The back wall of an oil-filled dial gauge is only 0.76 mm sheet, and this part presses it from outside onto an O-ring that runs round the mounting stem. Measured from the stem's axis, the O-ring's outer edge is a slot shape 42 mm wide and 27 mm high, the stem passes through as a 22 mm square with 4 mm corner radii, two M3 x 8 pan-head screws sit 16.5 mm to the left and right and run through part and wall into blind threads, and the case ends 17.5 mm above. The gauge is hosed down in workshops at -20 to +60 °C, people may push on its case with about 50 N, and 20,000 are built a year.

Two screws 33 mm apart would let the thin wall bow off the O-ring between them. A plate of 2.28 mm is three times as thick as the wall and so 3³ = 27 times as stiff, and it spreads the screws' pull round the ring. Its slot outline of 45 x 30 mm reaches 1.5 mm past the O-ring on every side and stays below the case's upper edge.

Stainless steel 304 stands the hosing without a coating. The plate is flat, so outline, square and screw holes are blanked and pierced at one stroke. The narrowest web, between square and screw hole, is 3.6 mm, a little over one and a half thicknesses, which keeps the punched edges sound.

The square opening is 22.4 mm, for 0.2 mm of play a side, and the holes are 3.4 mm. Of each 8 mm screw, 8 - 2.28 - 0.76 = 5 mm is left for the thread.

CAD program (CadQuery, mm):

```python
"""Clamp plate. Keeps the thin back wall flat on the O-ring between the two screws."""

import cadquery as cq

SQUARE = 22
SQUARE_CORNER_R = 4
SQUARE_PLAY = 0.2
SEAT_SPAN = 15
CLAMP_W, CLAMP_T = 30, 2.28
CASE_SCREWS = [(-16.5, 0), (16.5, 0)]
M3_CLEAR = 3.4


def stem_opening():
    """The square and the two screw holes, in case and clamp plate."""
    return (
        cq.Sketch()
        .rect(SQUARE + 2 * SQUARE_PLAY, SQUARE + 2 * SQUARE_PLAY)
        .vertices()
        .fillet(SQUARE_CORNER_R + SQUARE_PLAY)
        .reset()
        .push(CASE_SCREWS)
        .circle(M3_CLEAR / 2)
        .reset()
    )


opening = cq.Workplane("XY").placeSketch(stem_opening()).extrude(CLAMP_T)

plate = (
    cq.Workplane("XY")
    .slot2D(SEAT_SPAN + CLAMP_W, CLAMP_W)
    .extrude(CLAMP_T)
    .cut(opening)
)

result = plate
```
